When a robot's shoulder or elbow overruns, a cast lug meets a cast stop. A block on the lug takes the blow and is thrown away afterwards.

- Gap between seat and opposing face at first touch: 24 mm.
- Shoulder: two blocks side by side at 27 mm pitch, on a face at least 23 mm wide; the opposing face tapers from 20 to 18 mm.
- Elbow: one block on a face 23 mm high and 43 mm wide; the opposing face is 25 mm wide.
- Each seat has one M4 thread, 12 mm deep, at the block's centre.
- Must hold 11 kN each at the shoulder and 8 kN at the elbow without a set.
- Crash: about 440 J each at the shoulder and 300 J at the elbow, within 10 mm of crush. No metal may touch metal.
- Greasy, dusty air.
- 1,800 a year; one shape for both joints.

One block has to fit both places, so it takes the smaller of each limit: 22 mm for the elbow's 23 mm face and 26 mm for the shoulder's 27 mm pitch. Its height fills the 24 mm gap.

Nylon PA6 flows at about 70 MPa. At the narrower end of the shoulder's stop the contact is about 18.4 × 26 mm less the screw's hole, or 407 mm². The steady 11 kN makes 27 MPa there, so the block springs back. In a crash it flows and soaks up the energy. The force is estimated to rise to 60 kN as the block spreads, which is still to be tested. Rubber of this size would be squeezed flat at that load.

The M4 screw sits on a washer at the bottom of a 9.5 mm counterbore, on a 4 mm floor. Its head stays 15 mm below the top, so 10 mm of crush doesn't reach it.

Planed strip is sawn to length and drilled, with no mould to pay for.

The part in FreeCAD (millimetres):

```python
"""Buffer."""

import FreeCAD as App
import Part
from FreeCAD import Vector

CLEARANCE = {3: 3.4, 4: 4.5, 5: 5.5, 6: 6.6, 8: 9, 10: 11, 12: 13.5, 16: 18}

BUFFER, BUFFER_FLOOR, BUFFER_SINK = (22, 26, 24), 4, 9.5  # of axes 2 and 3; nylon, which flows at 70 MPa
BUFFER_SCREW = 4

length, width, height = BUFFER
block = Part.makeBox(length, width, height, Vector(-length / 2, -width / 2, 0))
hole = Part.makeCylinder(CLEARANCE[BUFFER_SCREW] / 2, height + 1, Vector(0, 0, -0.5))
sink = Part.makeCylinder(BUFFER_SINK / 2, height - BUFFER_FLOOR + 0.5, Vector(0, 0, BUFFER_FLOOR))

result = block.cut(hole.fuse(sink)).removeSplitter()
Part.show(result)
```
